- Function: locates a round heater on a steel deck and holds it down.
- Datum: the heater's axis at the deck's top face.
- Outer casing: 1 mm sheet, inner radius 202 mm, stands on the deck. It must come off from outside with a screwdriver.
- Fire chamber inside it: outer radius 192 mm, also on the deck.
- Spacers between the two shells begin 75 mm above the deck.
- The deck is 3 mm mild steel and can be welded.
- Load: the heater weighs about 72 kg; 0.5 g sideways, or upward beyond its weight, gives 350 N.
- Warm, damp air gap; outdoor machine.
- One per heater, 1,000 a year.

There are 10 mm between the two shells, and a 1 mm casing is too thin to hold a thread. So the ring sits inside the casing and carries the threads.

It is mild steel strip, 25 x 5 mm, rolled to an outer radius of 201.6 mm and closed by a weld. The casing slips over it with 0.4 mm to spare, and 4.6 mm stay free to the chamber, enough for the screw tips. The ring is welded to the deck and powder coated with it.

Six M5 holes, in three pairs 120 degrees apart, are tapped 12 mm above the deck, near mid-height. The 5 mm wall gives each screw one diameter of thread. Shared evenly, 350 N is about 60 N per screw.

The part in CadQuery (millimetres):

```python
"""Seat ring."""

import math

import cadquery as cq

SIDES = (-1, 1)
WRAP_R = 203
WRAP_T = 1
RING_R, RING_H, RING_T = WRAP_R - WRAP_T - 0.4, 25, 5
RING_SCREWS = [(a + side * 5, 12) for a in (0, 120, 240) for side in SIDES]  # angle, height


def radial(angle, z, r):
    """A place on a shell about z, its own z pointing outward."""
    c, s = math.cos(math.radians(angle)), math.sin(math.radians(angle))
    return cq.Plane(origin=(r * c, r * s, z), xDir=(0, 0, -1), normal=(c, s, 0))


r = RING_R
t = RING_T
high = RING_H
drilled = [(5, *at) for at in RING_SCREWS]

part = cq.Workplane("XY").circle(r).circle(r - t).extrude(high)
for d, angle, z in drilled:
    part = part.cut(
        cq.Workplane(radial(angle, z, r)).circle(d / 2).extrude(2 * t, both=True)
    )

result = part
```
